A tread for the driven wheels of an indoor robot that patrols shops for hours a day.

- It is fixed for life to a moulded nylon rim, 17 mm wide, 67 mm across at its inboard edge and 66.4 at its outboard edge. Measure from the inboard edge, outward along the axle.
- The axle runs 37.5 mm above the floor.
- Neighbours: a steel arm at -5.5 mm, the chassis at 21.5 mm.
- Load: 50 N, up to 76 N over thresholds with a 6.4 mm square edge; 30 N of pull.
- The robot turns on the spot, so the tread also scrubs sideways.
- Smooth shop floors, often damp from mopping; no marks may be left.
- 2,000 pieces a year.

Scrubbing on the spot tries to roll a tyre off its rim, and a stretched-on ring would creep. I mould TPU straight over the nylon rim, and let it wrap both edges by 1.8 mm or a little less, so that the shape holds it sideways as well as the bond. The pull itself is light: 30 N over about 3,500 mm² of rim is under 0.01 MPa.

The axle's height fixes the diameter at 75 mm, which leaves about 4 mm of tread over the rim. The tyre is 20 mm wide, 1.5 mm more than the rim on each side, and clears the arm by 4 mm.

The tread is slightly crowned, 0.3 mm higher in the middle than at its edges. That is the draft for a mould that parts on the crown, so there is no undercut. The edges are rounded at R2, so that they ride up on a threshold when the robot meets it at a slant.

CAD program (CadQuery, mm):

```python
"""Tyre. Moulded round both edges of the hub's rim."""

import cadquery as cq

wheel_r = 37.5
wheel_w = 20
rim_r, rim_w = wheel_r - 4, wheel_w - 3

lip, low, high = rim_r - 1.8, (rim_w - wheel_w) / 2, (rim_w + wheel_w) / 2

result = (
    cq.Workplane("XZ")
    .polyline(
        [
            (lip, low),
            (wheel_r - 0.3, low),
            (wheel_r, rim_w / 2),
            (wheel_r - 0.3, high),
            (lip, high),
            (lip, rim_w),
            (rim_r - 0.3, rim_w),
            (rim_r, 0),
            (lip, 0),
        ]
    )
    .close()
    .revolve(360, (0, 0, 0), (0, 1, 0))
    # the two shoulders, next in radius to the crown of the tread
    .edges(cq.selectors.RadiusNthSelector(-2))
    .fillet(2)
)
```
